The battery door in the underside of a wooden desk ornament. The owner opens it a few times a year, without tools. Positions are from the middle of the opening, seen from inside the box.
- Opening: 49 x 36 mm with 4 mm corner radii, in a base 4 mm thick.
- Behind it, 3 mm in from the outside, lies the flat face of a wooden housing, for the door to rest on.
- Two magnets, 6 mm across, are flush in that face at (18.5, 12.5) and (−18.5, −12.5).
- They pull on M3 steel washers, 7 mm across and 0.5 thick, in the door.
- The housing has a finger hollow 24 mm wide that reaches 17 mm from the middle toward both long edges, 8 deep.
- The box stands on feet only 2 mm high.
- The wood swells and shrinks with the seasons.
- 400 a year.

With 2 mm under the box, nothing on the door may stand proud, which rules out a knob or a latch. So it is a plain 3 mm walnut plate that rests on the housing and ends flush with the base. It is laser-cut to 48.4 x 35.4 mm; the 0.3 mm gap all round lets it swell without sticking.

To open it, there is a round notch for a fingernail in the middle of one long edge. It is cut with a 5 mm radius, 4.7 mm deep, and opens into the finger hollow behind, so the nail gets under the plate.

The washers are glued into seats of 7.1 mm, 0.5 deep, routed in the inner face. They lie flush, so they meet the magnets directly, and 2.5 mm of wood hides them from outside. As the magnets sit on a diagonal, the door holds either way round.

CAD program (CadQuery, mm):

```python
"""Hatch."""

import cadquery as cq

PANEL = 4
HOUSING = 1
SIDES = (-1, 1)
WINDOW_L, WINDOW_W, WINDOW_R = 49, 36, 4
HATCH_T, HATCH_PLAY, HATCH_NOTCH = PANEL - HOUSING, 0.3, 10
KEEPER_D = 7
KEEPER_T = 0.5
GLUE_PLAY = 0.1
MAGNETS = [(s * 18.5, s * 12.5) for s in SIDES]


def hatch_outline():
    return (
        cq.Sketch()
        .rect(WINDOW_L - 2 * HATCH_PLAY, WINDOW_W - 2 * HATCH_PLAY)
        .vertices()
        .fillet(WINDOW_R - HATCH_PLAY)
        .reset()
        .push([(0, -WINDOW_W / 2)])
        .circle(HATCH_NOTCH / 2, mode="s")  # for a fingernail
        .reset()
    )


hatch = (
    cq.Workplane("XY")
    .placeSketch(hatch_outline())
    .extrude(HATCH_T)
    .faces(">Z")
    .workplane(origin=(0, 0, HATCH_T))
    .pushPoints(MAGNETS)
    .hole(KEEPER_D + GLUE_PLAY, KEEPER_T)
)

result = hatch
```
